400 a year, two per sideboard: the piece that carries the load under a partition down to the floor, hidden behind the plinth.

Take y back from the case front and z up from the floor. The partition stands on two long rails whose undersides are at z = 70. The front rail covers y = 0 to 26, the rear one y = 337 to 376. Both are drilled for an 8 × 40 mm dowel, at y = 15 and y = 348. Plinth boards close the space at y = 0 and y = 364, and small blocks will be glued between them and the sides of your part. Under it go two floor glides, 25 mm wide and 2 mm thick. The front one covers y = -17 to 18, the rear one y = 341 to 376.

Allow 1,000 N, all of which may come on the front end when someone leans on an open door.

Two separate feet would also reach the floor, but each could tip on its single dowel. One bar from front to back cannot, and it gives the glue blocks a long, straight side at both plinths.

It is a plain mahogany bar, sawn to length, 27 mm wide, 68 mm high and 363 mm long. It fills the height from the glides to the rails, and stops 0.5 mm short of each plinth board, so it drops in without forcing them apart. The width covers the 25 mm glides.

The worst bearing is at the front glide, of which 17.5 mm lies under the bar: 1,000 / (25 × 17.5) = 2.3 N/mm², modest for a hardwood pressed across its grain.

The only machining is two dowel holes in the top, 20.5 mm deep, drilled in a jig.

The model, in CadQuery:

```python
"""Bearer."""

import cadquery as cq

END_ROOM = 0.5
DOWEL_D = 8
DOWEL_L = 40
DRILL_POINT = 0.3  # in diameters
DEPTH = 382
OVERHANG = 18
CORNER_W = 27
POST_D = 45
RAIL_Z, FRONT_RAIL_T = 70, 26  # the lower rails reach down behind the plinth
GLIDE_H = 2
BEARER_DOWEL_IN = 11
BEARER_DOWEL_Y = (FRONT_RAIL_T - BEARER_DOWEL_IN, DEPTH - POST_D + BEARER_DOWEL_IN)


def dowel_hole(at):
    """A blind hole, downwards, that ends in the drill's point."""
    depth = DOWEL_L / 2 + END_ROOM
    return (
        cq.Workplane("XZ")
        .polyline(
            [
                (0, 0),
                (DOWEL_D / 2, 0),
                (DOWEL_D / 2, -depth),
                (0, -depth - DRILL_POINT * DOWEL_D),
            ]
        )
        .close()
        .revolve(360, (0, 0), (0, 1))
        .translate(at)
    )


bearer = cq.Workplane("XY", origin=(0, END_ROOM, GLIDE_H)).box(
    CORNER_W,
    DEPTH - OVERHANG - 2 * END_ROOM,
    RAIL_Z - GLIDE_H,
    centered=(True, False, False),
)
for y in BEARER_DOWEL_Y:
    bearer = bearer.cut(dowel_hole((0, y, RAIL_Z)))

result = bearer
```
